- Carries a running robot's right leg: it is turned by the hip pitch drive and holds the hip roll drive.
- Datum: a point on the roll axis. x outward along the pitch axis's direction, y back along the roll axis, z square to both, up.
- Pitch output: axis at y 0, z 29, a 41 mm flange ending at x -46, six M4 on a 22 mm circle, one 3 mm dowel. The pelvis stands still inside x -48.
- Roll drive: 66 mm in diameter, axis y, mounting face at y -16, body behind it, output forward. Its 55 mm bearing stands 1.5 mm proud. Eight M3 and two 3 mm dowels on 60.5 mm.
- Roll drive's shroud: a sleeve 71 mm in diameter, from the mounting face 36 mm back. One M3 screw from behind holds it, in a thread through this part at x -22.9, z 32.8.
- The leg's yoke turns in front of y -23. Its covers sweep below z -37 and, above the drive, outside x 15.
- Worst load: 900 N up the leg with 93 N m about the roll axis; 54 N m about the pitch axis.
- Yearly need: 30.

The load turns a corner here, from a plate square to the roll axis into one square to the pitch axis. I mill both from one block of 7075-T6, from five sides.

The front plate is 6 mm thick and has a recess for the roll drive's bearing. The upright is 9 mm: 1 of pilot, a 4 mm web under the M4 heads and 4 to sink them. Bent alone, its 45 mm width just under the pitch output would see 93,000 / (45 x 9² / 6) = 153 MPa from the roll torque. The 900 N acts 42.5 mm from the upright's middle; where it adds to the torque, the sum is (93,000 + 900 x 42.5) / (45 x 9² / 6) = 216 MPa, under half the yield strength.

Two features stiffen the corner further. A rib, 9.5 mm high, ties the plates together over the drive. Below, the upright wraps the drive as a cradle with 36 mm inner radius, down to z -26, above the sweep of the yoke's covers. The roots have 2 mm coves.

The second roll dowel stands in a slot, and the pitch dowel too, so the pilot alone centres the pitch output. The first roll dowel's hole is round, with 0.01 mm of room each way, and would vie with the bearing for the centring: it needs the same radial slot, 0.25 mm each way, before the bracket is made. The slots free the drive only along z; along x both dowels still have just 0.01 mm each way, so the bearing's recess and both slots must be finished in one setting. An oval pocket, 1.5 mm deep, lies in the front.

The model, in CadQuery:

```python
"""Right hip bracket. It is drawn as the left one, with x outward, and then mirrored: in the result outward is -x."""

import math
import cadquery as cq

HIP_SEAT, HIP_OUT, HIP_DROP = 71, 125, 29  # along the pitch axis to its actuator's front and to the roll axis, and down to that axis
CLEARANCE = {3: 3.4, 4: 4.5}
HEAD = {3: 5.5, 4: 7}  # ISO 4762
LEAD_IN = 0.3
PROUD = 1.5  # the output bearing stands out of the housing and centres it in its link
DOWEL_FIT = 0.02
DOWEL_SLOT = (0.5, 2.5)  # the pilot centres a driven link and the output's dowel only clocks it, in a radial slot: room each way, depth
MOUNT_SLOT = 0.25  # the second dowel of a housing stands in a slot, with so much room each way
RUNNING_GAP = 1  # between two links at a joint

# The pitch and roll actuators have the same diameter and bearing
od, race, rollers = 66, 55, 42.1
plate, ring = 6, 70  # the link's flange: thickness, outside
mount_screw, mount_count, mount_dowel = 3, 8, 3  # of the roll actuator
screw, circle, dowel = 4, 22, 3  # of the pitch output: screw, screw circle, dowel
WEB = 4  # of a link, under the heads of the output screws
flange_d = math.floor(rollers - 0.5)
mount_circle = (od + race) / 2
recess = circle + HEAD[screw] + 1  # round the output screws' heads
z_link = plate + RUNNING_GAP  # the near face of the driven link
z_face = z_link + 1  # the output flange ends in that link's pilot

pitch_x = HIP_SEAT - HIP_OUT  # the front of the pitch actuator
face, thick, r = -38, 9, 25  # the pitch bracket's plate: outer face, thickness, radius
roll_y = -16  # the front of the roll actuator
shroud_angle = math.radians(125)  # at which the shroud is screwed to the bracket
tab_r = ring / 2 + 5
HIP_CRADLE = -26  # the hip bracket wraps the roll actuator down to this z
under, reach_x, reach_y = 44.5, 4, 8  # its top rib: underside, reach in x and in y
COVE = 2  # at the roots of cradle and rib

front, inner, top, cradle = roll_y - plate, face - thick, HIP_DROP + r, ring / 2 + 1


def on_front(y):
    """A workplane of (x, z) that looks along -y."""
    return cq.Workplane("XZ", origin=(0, y, 0))


def on_side(x):
    """A workplane of (y, z) on the pitch axis that looks along +x."""
    return cq.Workplane("YZ", origin=(x, 0, HIP_DROP))


# Wall, cradle and top rib
left = (
    on_front(r)
    .polyline([(inner, 0), (-36, HIP_CRADLE), (-28, HIP_CRADLE), (-28, 0), (1 - cradle, 0), (face, 14), (face, under), (reach_x, under), (reach_x, top), (inner, top)])
    .close()
    .extrude(r - front)
    .edges(cq.selectors.NearestToPointSelector((face, (front + r) / 2, under)))
    .fillet(4.5)
)
left = left.cut(on_front(roll_y + 50).circle(cradle).extrude(50))

# The plate runs tangentially from the roll actuator's ring to the wall
ring_r = ring / 2
a0 = math.atan2(HIP_CRADLE, -36) + math.acos(ring_r / math.hypot(-36, HIP_CRADLE))
a1 = math.atan2(top, reach_x + 5) - math.acos(ring_r / math.hypot(reach_x + 5, top))
ring_start, ring_middle, ring_end = [(ring_r * math.cos(a), ring_r * math.sin(a)) for a in (a0, (a0 + a1) / 2, a1)]
left = left.union(
    on_front(roll_y)
    .moveTo(*ring_start)
    .threePointArc(ring_middle, ring_end)
    .lineTo(reach_x + 5, top)
    .lineTo(inner, top)
    .lineTo(inner, 0)
    .lineTo(-36, HIP_CRADLE)
    .close()
    .extrude(plate)
)

# The inside corners in which cradle, wall and rib rise from the plate
left = left.edges(
    cq.selectors.BoxSelector((face - 2, roll_y - 0.1, HIP_CRADLE - 1), (reach_x + 1, roll_y + 0.1, top - 2))
).fillet(COVE)

# The outline seen from the side
left = left.intersect(
    cq.Workplane("YZ", origin=(inner, 0, 0))
    .polyline([(front, -50), (-13, -50), (-13, HIP_CRADLE), (r, 14), (r, top), (front, top)])
    .close()
    .extrude(50 - inner)
    .edges("|X and >Y")
    .fillet(r)
)

# The rib's slanting edge
left = left.cut(
    cq.Workplane("XY", origin=(0, 0, HIP_DROP))
    .polyline([(face, 40), (face, reach_y), (reach_x, roll_y + 4), (20, roll_y + 4), (20, 40)])
    .close()
    .extrude(r)
    .edges(cq.selectors.NearestToPointSelector((face, reach_y, HIP_DROP + r / 2)))
    .fillet(8)
)

# the oval pocket in its front
left = left.cut(
    on_front(front + 1.5)
    .pushPoints([(face + 5, 34.5)])
    .slot2D(math.hypot(8, 1) + 2 * 2.7, 2 * 2.7, math.degrees(math.atan2(-1, 8)))
    .extrude(1.5)
)

# Where the link holds the roll actuator: the recess that centres and clamps the bearing, the seal's bore, the screws and the dowels
bore_r, race_r = flange_d / 2 + 0.3, race / 2
left = left.cut(
    cq.Workplane("XY", origin=(0, roll_y, 0))
    .polyline([
        (0, 0), (race_r + LEAD_IN, 0), (race_r, -LEAD_IN), (race_r, -PROUD),
        (bore_r + LEAD_IN, -PROUD), (bore_r, -PROUD - LEAD_IN), (bore_r, -plate), (0, -plate),
    ])
    .close()
    .revolve(360, (0, 0), (0, 1))
)
left = (
    left.copyWorkplane(on_front(front))
    .polarArray(mount_circle / 2, 180 / mount_count, 360, mount_count)
    .cboreHole(CLEARANCE[mount_screw], HEAD[mount_screw] + 0.5, mount_screw, plate)
)
dowel_d = mount_dowel + DOWEL_FIT
left = left.cut(on_front(roll_y).pushPoints([(0, mount_circle / 2)]).circle(dowel_d / 2).extrude(plate))
left = left.cut(on_front(roll_y).pushPoints([(0, -mount_circle / 2)]).slot2D(2 * MOUNT_SLOT + dowel_d, dowel_d, 90).extrude(plate))

# Where the pitch actuator drives the link: the pilot, six screws with a recess for their heads, and the dowel's slot
pilot_r, (play, depth) = flange_d / 2, DOWEL_SLOT
left = left.cut(
    cq.Workplane("XY", origin=(pitch_x, 0, HIP_DROP))
    .polyline([(z_link, 0), (z_link, pilot_r + LEAD_IN), (z_link + LEAD_IN, pilot_r), (z_face, pilot_r), (z_face, 0)])
    .close()
    .revolve(360, (0, 0), (1, 0))
)
x_face = pitch_x + z_face
left = left.cut(on_side(x_face).polarArray(circle / 2, 30, 360, 6).circle(CLEARANCE[screw] / 2).extrude(WEB))
left = left.cut(on_side(x_face).pushPoints([(circle / 2, 0)]).slot2D(2 * play + dowel + DOWEL_FIT, dowel + DOWEL_FIT).extrude(depth))
left = left.cut(on_side(x_face + WEB).circle(recess / 2).extrude(face - x_face - WEB + 5))

# The shroud's screw
left = left.cut(
    on_front(roll_y)
    .pushPoints([(tab_r * math.cos(shroud_angle), tab_r * math.sin(shroud_angle))])
    .circle(3 / 2)
    .extrude(plate)
)

right = left.mirror("YZ")

result = right
```
